A sampler tower turns on a vertical spindle. Its foot sits on the spindle's top face; distances are down from there.

- Foot: 5 mm thick, 24 mm pilot bore, three 4.5 mm holes on a 17 mm radius, and a 4.02 mm slot for a 4 mm dowel on the same radius, midway between two of them
- Two 6804 bearings (20 x 32 x 7): 36 to 43 and 65 to 72, with a spacer between the inner rings
- Belt pulley, bore 20: 72 to 90; its dog screw, 2.5 mm wide, stands at 77.5 and reaches to 8 mm from the axis, at 90° to one foot screw and, seen from above, 30° counterclockwise from the dowel
- Locknut M20 x 1: 90 to 97.4

The top must pass a 48 mm hole in the cover. Six 2.5 mm leads run up the middle. Worst load: 100 N sideways, 325 mm above the face; drive torque 2 N m. One per instrument, 1,000 a year.

Bearings, pulley and nut all fit one 20 mm diameter, so the spindle is a stepped tube, turned from stainless 303, which machines freely and doesn't rust.

A 12 mm bore passes the six leads. The worst section is at the upper bearing: 100 N x 364 mm / 684 mm³ = 53 MPa, which is low for this steel. A shoulder 36 mm below the face takes the upper inner ring, and the M20 x 1 thread at the bottom clamps pulley, rings and spacer against it.

The flange is 44 mm across, 2 mm clear all round in the cover's hole, and 7 mm thick for three M4 threads. A 23.96 mm pilot, 3 mm high, centres the foot, and a reamed hole holds the dowel. The dog's slot is 2 mm deep and leaves 2 mm of wall. Slot and dowel together fix the tower's angle to the pulley.

The part in build123d (millimetres):

```python
"""Tower spindle, drawn upward from its lower end at z = 0; the face that carries the foot is at z = 99."""

import math
from collections import namedtuple
from build123d import *

Z = Vector(0, 0, 1)
SUB = Mode.SUBTRACT
PITCH = {2.5: 0.45, 3: 0.5, 4: 0.7, 5: 0.8, 6: 1, 8: 1.25}
BEARING = (20, 32, 7)  # 6804
LEAD_IN = 0.4


def polar(r, angle, centre=(0, 0)):
    return centre[0] + r * math.cos(math.radians(angle)), centre[1] + r * math.sin(math.radians(angle))


def at(point, axis=Z, x=None):
    return Plane(Vector(point), x_dir=x, z_dir=axis).location


def tan(angle):
    return math.tan(math.radians(angle))


Drill = namedtuple("Drill", "at along d depth kind through", defaults=("drill", False))  # kind: drill, tap, ream or flat
TOWER_Z = 445
BELT_Z = 361.5
HOUSING_Z = 375
HOUSING_L = 36
SPINDLE_END = 348
SPINDLE_BORE = 12
PILOT_D = 24
FLANGE_D = 44
FLANGE_SCREWS = [polar(17, a) for a in (0, 120, 240)]
DOWEL_TURN = 60
DOWEL_IN = 4
DOWEL_AT = polar(17, DOWEL_TURN)
KEY_SLOT = (2.5, 5.5, 2)  # width, length, depth; for the dog of the large pulley's set screw
HUB_Z = 416
FOOT_H = (2, 7)


def pegs(points, axis, d, length, mode=Mode.ADD):
    """Cylinders that start at the points."""
    with Locations(*[at(p, axis) for p in points]):
        Cylinder(d / 2, length, align=(Align.CENTER, Align.CENTER, Align.MIN), mode=mode)


def cones(points, axis, d0, d1, length, mode=Mode.ADD):
    with Locations(*[at(p, axis) for p in points]):
        Cone(d0 / 2, d1 / 2, length, align=(Align.CENTER, Align.CENTER, Align.MIN), mode=mode)


def turned(profile, mode=Mode.ADD):
    """Revolves (radius, z) points about Z."""
    with BuildSketch(Plane.XZ, mode=Mode.PRIVATE) as half:
        with BuildLine():
            Polyline(*profile, close=True)
        make_face()
    revolve(half.sketch, Axis.Z, mode=mode)


def drilled(holes):
    """Blind holes end in the drill's point, tapped ones three pitches beyond their thread; reamed ones have a lead-in."""
    for h in holes:
        pegs([Vector(h.at) - h.along], h.along, h.d, h.depth + 1, SUB)
        if h.kind == "ream":
            cones([h.at], h.along, h.d + 2 * LEAD_IN, h.d, LEAD_IN, SUB)
        if not h.through and h.kind != "flat":
            d, depth = core_of(h)
            pegs([h.at], h.along, d, depth, SUB)
            cones([Vector(h.at) + h.along * depth], h.along, d, 0, d / 2 / tan(59), SUB)


def core_of(hole):
    """Diameter and full depth of the drill that goes first."""
    if hole.kind == "tap":
        return round((hole.d - PITCH[hole.d]) * 20) / 20, hole.depth + 3 * PITCH[hole.d]
    return (hole.d - 0.2, hole.depth + 1) if hole.kind == "ream" else (hole.d, hole.depth)


JOURNAL_R = BEARING[0] / 2 - 0.005  # h6; the locknut clamps the inner rings
BIG_HUB = 8
KEY_Z = BELT_Z + BIG_HUB - SPINDLE_END
SPINDLE_TOP = {"tray": HUB_Z - SPINDLE_END, "tower": TOWER_Z + FOOT_H[0] - SPINDLE_END}


def spindle_outline(which):
    top, shoulder = SPINDLE_TOP[which], HOUSING_Z + HOUSING_L - SPINDLE_END
    under = max(top - 7, shoulder + 1)
    return [(9.3, 0), (JOURNAL_R, 0.7), (JOURNAL_R, shoulder), (11.8, shoulder), (11.8, under), (FLANGE_D / 2, under), (FLANGE_D / 2, top), (PILOT_D / 2 - 0.02, top), (PILOT_D / 2 - 0.02, top + 2.5), (PILOT_D / 2 - 0.5, top + 3)]


def spindle_holes(which):
    top = SPINDLE_TOP[which]
    thick = top - spindle_outline(which)[5][1]
    return [Drill((*DOWEL_AT, top), -Z, 3.98, DOWEL_IN, "ream", thick <= DOWEL_IN), *[Drill((x, y, top), -Z, 4, thick, "tap", True) for x, y in FLANGE_SCREWS]]


which = "tower"

with BuildPart() as part:
    turned([(SPINDLE_BORE / 2, 0), *spindle_outline(which), (SPINDLE_BORE / 2, SPINDLE_TOP[which] + 3)])
    drilled(spindle_holes(which))
    with BuildSketch(Plane.XZ.offset(KEY_SLOT[2] - BEARING[0] / 2)):
        with Locations((0, KEY_Z)):
            SlotOverall(KEY_SLOT[1], KEY_SLOT[0], rotation=90)
    extrude(amount=-KEY_SLOT[2], mode=SUB)

result = part.part
```
